This frame of a server drive tray carries a 0.75 kg drive, 101.6 mm wide, on a 0.2 mm film, and shields its front while passing 0.55 l/s of air; 200,000 a year. Taking x from the drive's mid-plane, y forward from the front wall's rear face and z from the underside, rails lie against it at x ±51.7, with 2.5 mm rivets at z 6 and y -144.6, -113.2, -77.7, -43 (+x) and -158.3, -145.8, -130.1, -87.1, -29 (-x); drive screws (6-32) sit at z 7.15, y -137.2 and -35.6, and two light guides reach z 16 along +x. In front, 2 mm screws come at x/z 45/17, 36.6/9.2, -45/14.4, -34.1/8, pegs of 2.5 mm at 40.4/12.8, -38.8/13.5, and a contact strip hooks over an edge at y 12.5, z 26.3, with six 7.5 mm lips every 16.6 mm from x -34.8.

Between drive and rail there is 0.9 mm a side. Galvanised steel of 0.6 mm leaves 0.3 mm of clearance, and it shields and grounds as well. A progressive die suits 200,000 a year.

- **Floor:** rows of 3.1 mm slots and eight windows of 27.5 x 17.5 mm take out weight and let air reach the drive's underside.
- **Side walls:** the rivet holes are countersunk inside, so that flared tails end flush and the drive slides past. The walls stop at z 11.3; on the +x side five ears rise to z 16 and keep the light guides in.
- **Front wall:** hexagons 4 mm across flats, with 0.7 mm webs, open about 640 mm². The air passes at 0.9 m/s. The webs stay wider than the sheet is thick, as piercing needs.
- **Top flange:** it runs forward to y 12.5 for the strip's hook. Five notches 8 mm wide at its root, and the cut-back corner on the +x side, take the lips.

CAD program (FreeCAD, mm):

```python
"""Pan."""

import math

import FreeCAD as App
import Part
from FreeCAD import Vector

DRIVE_W, DRIVE_PLAY, SIDE_PITCH, SIDE_HEIGHT = 101.6, 0.3, 101.6, 6.35
SIDE_HOLE = 4
T, BEND_R, FILM_T = 0.6, 0.6, 0.2
CURVE = BEND_R + T
INSIDE = DRIVE_W / 2 + DRIVE_PLAY
FLAT = INSIDE - BEND_R
REAR, WALL_FRONT, WALL_TOP, NECK = -159.5, -5.5, 11.3, 49.5
SHIELD_X, SHIELD_TOP = 53, 26.3
DRIVE_Z = T + FILM_T + SIDE_HEIGHT
DRIVE_Y, SPARE_SHIFT = -137.2, 14.7
DRIVE_HOLES = [(DRIVE_Y + k * SIDE_PITCH, DRIVE_Z) for k in (0, 1)]
SPARE_HOLES = [(y + SPARE_SHIFT, z) for y, z in DRIVE_HOLES]  # second drive position, shut by the rails
SMALL_HOLES, SMALL_D = [(y, 4.3) for y in (-152.2, -75.5, -60)], 3
LONG_HOLE = [DRIVE_HOLES[0], (DRIVE_HOLES[0][0], 4.6)]
RIVET_Z = 6
RIVET_D = 2.5
RIVET_SINK = 3.5
RIVET_HOLE = RIVET_D + 0.2
RIVETS = {1: [-144.6, -113.2, -77.7, -43], -1: [-158.3, -145.8, -130.1, -87.1, -29]}
FLOOR = [(-NECK, -BEND_R), (-NECK, WALL_FRONT, 0.4), (-FLAT, WALL_FRONT), (-FLAT, REAR), (5, REAR, 0.5), (5, -164.5, 2),
         (47.5, -164.5, 3), (47.5, REAR, 0.5), (FLAT, REAR), (FLAT, WALL_FRONT), (NECK, WALL_FRONT, 0.4), (NECK, -BEND_R)]
PIPE_EARS = [c for y in range(-149, 0, 34) for c in ((y - 5, WALL_TOP, 0.5), (y - 5, 16, 1), (y + 5, 16, 1), (y + 5, WALL_TOP, 0.5))]
WALLS = {1: [(REAR, CURVE), (REAR, WALL_TOP, 1), *PIPE_EARS, (WALL_FRONT, WALL_TOP, 1), (WALL_FRONT, CURVE)],
         -1: [(REAR, CURVE), (REAR, 3, 0.5), (-166.5, 3, 1), (-166.5, 10, 1), (-141.5, 10, 1), (-140, WALL_TOP, 1),
              (WALL_FRONT, WALL_TOP, 1), (WALL_FRONT, CURVE)]}
FLOOR_MID, ROW_PITCH, SLOT_W, SLOT_START, CELL, BRIDGE = -3.1, 6.2, 3.1, -155, 15.15, 3
HALVES, THIRD, THREE, SHORT = [(0, 3), (3, 6)], [(0, 2), (2, 6)], [(0, 1), (1, 4), (4, 6)], [(0, 1), (3, 4), (5, 6)]
ROWS = [THIRD, HALVES, THREE, HALVES, THIRD, [(0, 3), (3, 6.1)], [(0, 1), (1, 4), (4, 6.1)], [(0, 1), (3, 4), (5, 6.1)],
        SHORT, HALVES, THREE, HALVES, THIRD, HALVES, THREE]
SLOTS = [[(FLOOR_MID + (k - 7) * ROW_PITCH, SLOT_START + y) for y in (a * CELL + SLOT_W / 2, b * CELL - BRIDGE - SLOT_W / 2)]
         for k, row in enumerate(ROWS) for a, b in row]
WINDOW_W, WINDOW_L, WINDOW_R, WINDOW_Y, WINDOW_PITCH = 27.5, 17.5, 1, -14.4, (31.3, 21.4)
WINDOWS = [(FLOOR_MID + i * WINDOW_PITCH[0], WINDOW_Y - j * WINDOW_PITCH[1]) for i in (-1, 0, 1) for j in range(3) if (i, j) != (0, 2)]
FLOOR_HOLES, FLOOR_HOLE_D = [(0, -87), (0, -132.5)], 5.5
HEX_AF, HEX_PITCH, HEX_COLUMN, HEX_Z = 4, 4.7, 4.1, 14
VENT_HALF = 1.5 * HEX_PITCH + HEX_AF / 2
VENTS = [(i * HEX_COLUMN, HEX_Z + (j - 1.5 - i % 2 / 2) * HEX_PITCH) for i in range(-6, 7) for j in range(4 + i % 2)]
LANDS, PIT_Z, PIT_D, PIT_H = (-2 * HEX_COLUMN, 4 * HEX_COLUMN), 21, 2.2, 0.25  # two places in the field stay unpierced, with a pit in each
LAND = [(u * HEX_COLUMN / 3, HEX_Z + v * HEX_PITCH / 2) for u, v in ((-2, 1), (3, 1), (3, 4), (-1, 4), (-2, 3), (-1, 2))]
FINGER, STRIP_X = 8.3, 6.7  # pitch and middle of the top fingers
NOTCHES, NOTCH_W, NOTCH_Z, NOTCH_Y = [STRIP_X + k * FINGER for k in range(-5, 5, 2)], 8, 23.8, CURVE
SHIELD = [(NECK, CURVE), (NECK, 3.2, 0.5), (SHIELD_X, 3.2, 0.5), (SHIELD_X, 10.5, 0.3), (51.5, 10.5, 0.3), (51.5, 16.4, 0.3),
          (SHIELD_X, 16.4, 0.3), (SHIELD_X, NOTCH_Z, 0.5), (44, NOTCH_Z, 0.3), (44, SHIELD_TOP - CURVE),
          (-SHIELD_X, SHIELD_TOP - CURVE), (-SHIELD_X, 3.2, 0.5), (-NECK, 3.2, 0.5), (-NECK, CURVE)]
FLANGE_Y = 12.5
FLANGE = [(44, NOTCH_Y), (52.5, NOTCH_Y, 0.5), (52.5, FLANGE_Y, 0.5), (-42.5, FLANGE_Y, 0.5), (-42.5, 10.5, 1),
          (-47.5, 4, 1), (-SHIELD_X, 4, 0.5), (-SHIELD_X, CURVE)]
SCREWS = {1: [(45, 17), (36.6, 9.2)], -1: [(-45, 14.4), (-34.1, 8)]}
ALL_SCREWS = SCREWS[1] + SCREWS[-1]
PEGS = {1: (40.4, 12.8), -1: (-38.8, 13.5)}
SCREW_HOLE = 2.4
PEG_HOLE = 2.8

XY = App.Rotation()
XZ = App.Rotation(Vector(1, 0, 0), 90)  # normal to -y
YZ = App.Rotation(Vector(1, 1, 1), 120)  # normal to +x


def rounded(corners):
    """A flat face from corners (u, v) or (u, v, radius)."""
    points = [Vector(*c[:2]) for c in corners]
    turns = []
    for i, corner in enumerate(corners):
        point = points[i]
        if len(corner) == 2:
            turns.append([point])
            continue
        radius = corner[2]
        back = (points[i - 1] - point).normalize()
        ahead = (points[(i + 1) % len(points)] - point).normalize()
        half = back.getAngle(ahead) / 2
        setback = radius / math.tan(half)
        middle = point + (back + ahead).normalize() * (radius / math.sin(half) - radius)
        turns.append([point + back * setback, middle, point + ahead * setback])
    edges = []
    for i, turn in enumerate(turns):
        edges.append(Part.LineSegment(turns[i - 1][-1], turn[0]).toShape())
        if len(turn) == 3:
            edges.append(Part.Arc(*turn).toShape())
    return Part.Face(Part.Wire(edges))


def slot(u, start, end, width):
    """A flat slot along v, with the centres of its ends at start and end."""
    r = width / 2
    a, b, c, d = Vector(u - r, start), Vector(u + r, start), Vector(u + r, end), Vector(u - r, end)
    return Part.Face(Part.Wire([
        Part.Arc(a, Vector(u, start - r), b).toShape(),
        Part.LineSegment(b, c).toShape(),
        Part.Arc(c, Vector(u, end + r), d).toShape(),
        Part.LineSegment(d, a).toShape(),
    ]))


def prism(face, length, origin, rotation):
    solid = face.extrude(Vector(0, 0, length))
    solid.Placement = App.Placement(origin, rotation)
    return solid


def band(u, v, du, dv, leg=2):
    """The section of a bend with its outer corner at (u, v) and its legs towards du and dv."""
    return rounded([(u + leg * du, v), (u, v, CURVE), (u, v + leg * dv), (u + T * du, v + leg * dv),
                    (u + T * du, v + T * dv, BEND_R), (u + leg * du, v + T * dv)])


def floor_openings():
    w, l = WINDOW_W / 2, WINDOW_L / 2
    faces = [
        rounded([(x + i * w, y + j * l, WINDOW_R) for i, j in ((-1, -1), (1, -1), (1, 1), (-1, 1))])
        for x, y in WINDOWS
    ]
    faces += [slot(x, start, end, SLOT_W) for (x, start), (_, end) in SLOTS]
    openings = [face.extrude(Vector(0, 0, T)) for face in faces]
    openings += [Part.makeCylinder(FLOOR_HOLE_D / 2, T, Vector(x, y, 0)) for x, y in FLOOR_HOLES]
    return openings


def wall(side):
    origin, outward = Vector(side * INSIDE, 0, 0), Vector(side, 0, 0)
    # the long hole takes in the rear drive hole
    drive_holes = DRIVE_HOLES if side > 0 else DRIVE_HOLES[1:]
    holes = [Part.makeCylinder(SIDE_HOLE / 2, T, origin + Vector(0, y, z), outward) for y, z in drive_holes + SPARE_HOLES]
    if side < 0:
        (y, top), (_, bottom) = LONG_HOLE
        holes.append(prism(slot(y, bottom, top, SIDE_HOLE), side * T, origin, YZ))
        holes += [Part.makeCylinder(SMALL_D / 2, T, origin + Vector(0, y, z), outward) for y, z in SMALL_HOLES]
    sink = (RIVET_SINK - RIVET_HOLE) / 2  # depth of a 90 degree countersink
    for y in RIVETS[side]:
        centre = origin + Vector(0, y, RIVET_Z)
        holes.append(Part.makeCone(RIVET_SINK / 2, RIVET_HOLE / 2, sink, centre, outward))
        holes.append(Part.makeCylinder(RIVET_HOLE / 2, T - sink, centre + outward * sink, outward))
    return prism(rounded(WALLS[side]), side * T, origin, YZ).cut(holes)


# floor and side walls
pan = prism(rounded(FLOOR), T, Vector(0, 0, 0), XY)
for side in (1, -1):
    side_bend = prism(band(side * (INSIDE + T), 0, -side, 1), WALL_FRONT - REAR, Vector(0, WALL_FRONT, 0), XZ)
    pan = pan.fuse(side_bend).fuse(wall(side))

# shield at the front
front_bend = prism(band(T, 0, -1, 1), 2 * NECK, Vector(-NECK, 0, 0), YZ)
shield_holes = [Part.makeCylinder(SCREW_HOLE / 2, T, Vector(x, 0, z), Vector(0, 1, 0)) for x, z in ALL_SCREWS]
shield_holes += [Part.makeCylinder(PEG_HOLE / 2, T, Vector(x, 0, z), Vector(0, 1, 0)) for x, z in PEGS.values()]
shield = prism(rounded(SHIELD), T, Vector(0, T, 0), XZ).cut(shield_holes)
pan = pan.fuse(front_bend).fuse(shield)

# top flange and its notches
top_bend = prism(band(0, SHIELD_TOP, 1, -1), SHIELD_X + FLANGE[0][0], Vector(-SHIELD_X, 0, 0), YZ)
flange = prism(rounded(FLANGE), T, Vector(0, 0, SHIELD_TOP - T), XY)
notches = [
    Part.makeBox(NOTCH_W, NOTCH_Y, SHIELD_TOP - NOTCH_Z, Vector(x - NOTCH_W / 2, 0, NOTCH_Z))
    for x in NOTCHES
]
pan = pan.fuse(top_bend).fuse(flange).removeSplitter().cut(notches)

# vents
field = Part.makeBox(2 * SHIELD_X, T, 2 * VENT_HALF, Vector(-SHIELD_X, 0, HEX_Z - VENT_HALF))
lands = [prism(rounded([(x + u, v) for u, v in LAND]), T, Vector(0, T, 0), XZ) for x in LANDS]
hex_r = HEX_AF / 2 / math.cos(math.pi / 6)
hexagon = [(hex_r * math.cos(k * math.pi / 3), hex_r * math.sin(k * math.pi / 3)) for k in range(6)]
vents = Part.makeCompound([
    prism(rounded([(x + u, z + v) for u, v in hexagon]), T, Vector(0, T, 0), XZ)
    for x, z in VENTS
])
pan = pan.cut(vents.common(field).cut(lands))

# pits, each raised on the other face
for x in LANDS:
    pit = Part.makeCylinder(PIT_D / 2, PIT_H, Vector(x, 0, PIT_Z), Vector(0, 1, 0))
    pan = pan.fuse(pit.translated(Vector(0, T, 0))).cut(pit)

pan = pan.cut(floor_openings())

result = pan
Part.show(result)
```
